When aged battery cells swell, they push on a 2.5 mm steel wall whose outer edge needs a prop against the case's corner post, 10.4 mm behind it. Measured from the case's middle and underside, the wall is solid from 177 to 218.5 mm, beside a window between heights 22 and 174; the post spans 178.5 to 218.5 mm with corners of 3 mm radius, and the prop is centred at 184 mm, between a foot plate that reaches height 9.5 and a beam whose underside is at 174. It carries up to 3 kN in compression, a quarter of the row's 12 kN, in a dry indoor box, and 6,000 are needed a year.

This is a short strut in a gap of 10.4 mm, so a flat piece standing on edge is enough. It is laser-cut from 5 mm S235, needs no fold, and is welded to wall and post before the case is powder coated.

Its height of 152 mm, from 22 to 174, backs the wall's strip along the whole window. The lower end clears the foot plate by 12.5 mm and the upper end meets the beam.

At 5 mm thick and centred on 184 mm, it starts at 181.5 mm, just where the post's corner radius ends. A thicker plate on the same centre would overhang the radius. Strength doesn't decide the thickness: 3,000 N / (5 × 152 mm²) is 4 MPa, and a strut only about twice as deep as it is thick won't buckle.

The model, in CadQuery:

```python
"""Abutment stay. Props the abutment's outer upright against a corner post.

x counts from the stay's own middle, which sits 184 mm from the case's middle,
y back from the wall's rear face, and z up from the case's underside.
"""

import cadquery as cq

SIDES = (-1, 1)
THIN = 1.5
THICK = 2.5
PLATE_T = 5
WIDTH = 440
LENGTH = 735
WALL_X = WIDTH / 2 - THIN  # inner face of a side wall
TUBE_W = 40
CORNERS = [(s * (WALL_X - TUBE_W / 2), LENGTH - THIN - TUBE_W / 2) for s in SIDES]
CELL_T = 71.7
CELLS = 8
END_LINER = 3
PAD_GAP = 2
CELL_PITCH = CELL_T + PAD_GAP
ROW_L = CELLS * CELL_PITCH - PAD_GAP
BAY_FRONT = 87
BAY_L = ROW_L + 2 * END_LINER
BAY_REAR = BAY_FRONT + BAY_L
WINDOW_Z = (22, 174)

stay = cq.Workplane("XY", origin=(0, 0, WINDOW_Z[0])).box(
    PLATE_T,
    CORNERS[1][1] - TUBE_W / 2 - BAY_REAR - THICK,
    WINDOW_Z[1] - WINDOW_Z[0],
    centered=(True, False, False),
)

result = stay
```
